At the front of a lifter's boom, two upright 12 mm steel plates stand 80 mm apart and carry the head that holds the glass. They need a tie between them near their lower edges, because a load swung to the side twists the pair with up to 1.8 kN m. From the pin of the extension ram, x forward and z up: the head's pivot is at x 560, and the plates' lower edges lie at about z -44. The ram's eye turns within 29 mm of its pin, and the head, fully tilted down, comes back to x 440. A lever between the plates stays above z 30. Rain and dust reach the tie from below. We build 200 machines a year with one each.

Left alone, two plates 92 mm apart between centres answer a twist of 1.8 kN m by bending in opposite directions, with about 20 kN on each. At x 265, where the plates are 284 mm deep, that bends each with 5.8 kN m, or 36 MPa, so they can carry it unaided. A plate welded between them along the bottom makes three sides of a box. With the top open, the two still take most of the twist by bending; the tie stiffens them by about 15% at best, and holds their lower edges at one distance.

I use 12 mm S355, the same thickness as the plates, so the welds join equal sections. It is a plain rectangle, laser-cut, 80 mm wide to fit between the plates and 290 mm long, from x 75 to x 365. That is over half of the distance between the two pins, and it stays 46 mm clear of the ram's eye and 75 mm clear of the head. Its underside lies at z -32, 12 mm above the plates' lower edges, which leaves a ledge for the lower fillet. It has no holes or bends.

The model, in OpenSCAD:

```openscad
// Nose tie. Here x runs from the boom's pivot, 1535 mm behind the extension ram's pin, and z = 0 is the tie's underside, 32 mm below that pin.

$fn = 96;

PLATE = 12;
INNER = [80, 120, 8];
NOSE_TIE_U = [1610, 1900];

translate([NOSE_TIE_U[0], -INNER[0] / 2, 0])
    cube([NOSE_TIE_U[1] - NOSE_TIE_U[0], INNER[0], PLATE]);
```
